This upright carries the tops of a model buggy's rear shocks, the upper suspension links and the wing's stay. In mm: x rearward from the gearbox's mounting face, y from the middle, z above ground.

- Gearbox on the front face: M2 screws at y ±4.2, z 45, entering from the rear through the wing stay
- Gearbox below the plate: up to z 41.2 within y ±7, its bearing bosses up to z 35.3 within y ±9.5; outdrives turn at y 9.5 to 18.5 on both sides, up to z 32
- Wing stay on the rear face: two more M2 screws, from the front, y ±7, z 54.5
- Shock tops at x -7.6, y ±22, z 65.2, on M2.5 studs with a 7 mm shoulder; a second position at y ±26.2, z 67.2
- Link ball studs, M2 x 4.4, seated facing up at x 6.9, y ±14, z 37
- Shell ends at x -2.6
- Hard landing: 92 N up each shock, leaning inward 23°
- Stones, damp; 30,000 a year

All the fixings but the link studs run fore and aft, so a flat plate suits: 3 mm of 30% glass-filled nylon, parted at its front face.

Pads 0.6 mm high on the front carry both stud positions. They fill the gap between the 7 mm shoulder and the 7.6 mm offset of the shocks.

In a landing the two shocks push up with 2 x 84 N, 9.1 mm ahead of the plate's middle. That bends the plate with about 1,530 N mm. Just above the gearbox screws the centre is left solid, 17 mm wide, and bears 1,530 / (17.2 x 9 / 6) = about 59 MPa. Further out, where less is carried, a lower window on each side saves material and keeps the sections even.

Higher up the plate is solid, for there the whole load passes from the shocks to the centre. A window on each side would leave a strip 5.3 mm wide outside it, and if that took all of its shock's 765 N mm it would bear 765 / (5.3 x 9 / 6) = about 96 MPa; that is too near the 110 or so at which this nylon, when damp, breaks. Without windows the narrowest section there, through the stay's screw holes, is 30.8 mm wide and bears 1,530 / (30.8 x 9 / 6) = about 33 MPa.

Each shock also twists the root of its arm, with 92 x 9.1 = about 840 N mm. The lower edge runs straight from the arm to the plate's waist, so the root is 8.7 mm wide and bears 840 / (0.265 x 8.7 x 9) = about 40 MPa in shear. An edge cut in under the arm would leave 5.9 mm and about 64 MPa, and that is where this nylon breaks in shear when damp (110 / √3).

Two legs run down to the links' height and carry ears that reach back to x 6.9. Their upright stud holes, 1.6 mm for a self-formed thread, lie across the mould's pull and need side pins.

CAD program (FreeCAD, mm):

```python
"""Rear tower. Its front face, on the gearbox, is at x 0; R_SHOCK_X, R_TOWER_X and R_CAMBER_IN count x from the car's front axle."""

from math import acos, atan2, cos, degrees, dist, radians, sin
import FreeCAD as App
import Part
from FreeCAD import Vector

SIDES = (-1, 1)
PILOT, CLEAR = 1.6, 2.2  # holes for M2 thread-forming screws
PIVOT = 0.1
STUD_L = 4.4
TOWER_T, TOWER_PAD, STANDOFF = 3, 0.6, 7
R_SHOCK_X, R_SHOCK_TOP, R_TOWER_TIP = 174, (22, 65.2), (26.2, 67.2)
R_TOWER_X = R_SHOCK_X + STANDOFF + TOWER_PAD
R_TOWER_SCREW, STAY_SCREW = (4.2, 45), (7, 54.5)
R_CAMBER_IN = (188.5, 14, 37)

X_AXIS = Vector(1, 0, 0)
YZ = App.Placement(Vector(0, 0, 0), App.Rotation(Vector(1, 1, 1), 120))  # x runs along y, y along z


def polar(at, r, angle):
    return at[0] + r * cos(radians(angle)), at[1] + r * sin(radians(angle))


def bearing_to(a, b):
    return degrees(atan2(b[1] - a[1], b[0] - a[0]))


def across(half):
    """A half outline (a, b) with its mirror image (-a, b)."""
    return [*half, *[(-a, b) for a, b in reversed(half) if a]]


def outline(points, r):
    """A plate of the tower's thickness with rounded corners."""
    corners = [Vector(0, a, b) for a, b in points]
    plate = Part.Face(Part.makePolygon(corners + corners[:1])).extrude(X_AXIS * TOWER_T)
    edges = [e for e in plate.Edges if abs(e.Vertexes[0].X - e.Vertexes[1].X) > 1]
    return plate.makeFillet(r, edges)


def bar(plane, start, end):
    """Two circles (x, y, r), joined by their tangents."""
    (*a, ra), (*b, rb) = start, end
    way, lean = bearing_to(a, b), degrees(acos((ra - rb) / dist(a, b)))

    def point(at, r, angle):
        return plane.multVec(Vector(*polar(at, r, angle), 0))

    b1, b2, b3 = [point(b, rb, angle) for angle in (way - lean, way, way + lean)]
    a1, a2, a3 = [point(a, ra, angle) for angle in (way + lean, way + 180, way - lean)]
    return Part.Face(Part.Wire([
        Part.Arc(b1, b2, b3).toShape(),
        Part.LineSegment(b3, a1).toShape(),
        Part.Arc(a1, a2, a3).toShape(),
        Part.LineSegment(a3, b1).toShape(),
    ]))


def tower_tips(body, inner, outer):
    """The raised pads of a shock tower, each with two holes."""
    for s in SIDES:
        pad = bar(YZ, (s * inner[0], inner[1], 2.6), (s * outer[0], outer[1], 2.6))
        body = body.fuse(pad.extrude(X_AXIS * -TOWER_PAD))
    for a, b in across([inner, outer]):
        body = body.cut(Part.makeCylinder((2.5 + PIVOT) / 2, TOWER_T + 2, Vector(-1, a, b), X_AXIS))
    return body


x, y, z = R_CAMBER_IN

tower = outline(across([(0, 61.3), (25, 70), (26, 64.5), (15.5, 52), (17, z - STUD_L), (9.8, z - STUD_L), (9.8, 38), (7.4, 42.4)]), 1)
for s in SIDES:
    tip = bar(YZ, (s * R_SHOCK_TOP[0], R_SHOCK_TOP[1], 3), (s * R_TOWER_TIP[0], R_TOWER_TIP[1], 3))
    tower = tower.fuse(tip.extrude(X_AXIS * TOWER_T))
    tower = tower.cut(outline([(s * 13.2, 51.5), (s * 14.2, 40), (s * 8.6, 46), (s * 8.6, 51.5)], 0.8))  # no window higher up, where the shocks' whole load passes
for a, b in across([R_TOWER_SCREW, STAY_SCREW]):
    tower = tower.cut(Part.makeCylinder(CLEAR / 2, TOWER_T, Vector(0, a, b), X_AXIS))

tower = tower_tips(tower, R_SHOCK_TOP, R_TOWER_TIP)

for s in SIDES:
    top = App.Placement(Vector(0, 0, z), App.Rotation())
    stud = bar(top, (2.4, s * y, 2.4), (x - R_TOWER_X, s * y, 2.3)).extrude(Vector(0, 0, -STUD_L))
    pilot = Part.makeCylinder(PILOT / 2, STUD_L, Vector(x - R_TOWER_X, s * y, z - STUD_L))
    tower = tower.fuse(stud).cut(pilot)

result = tower.removeSplitter()
Part.show(result)
```
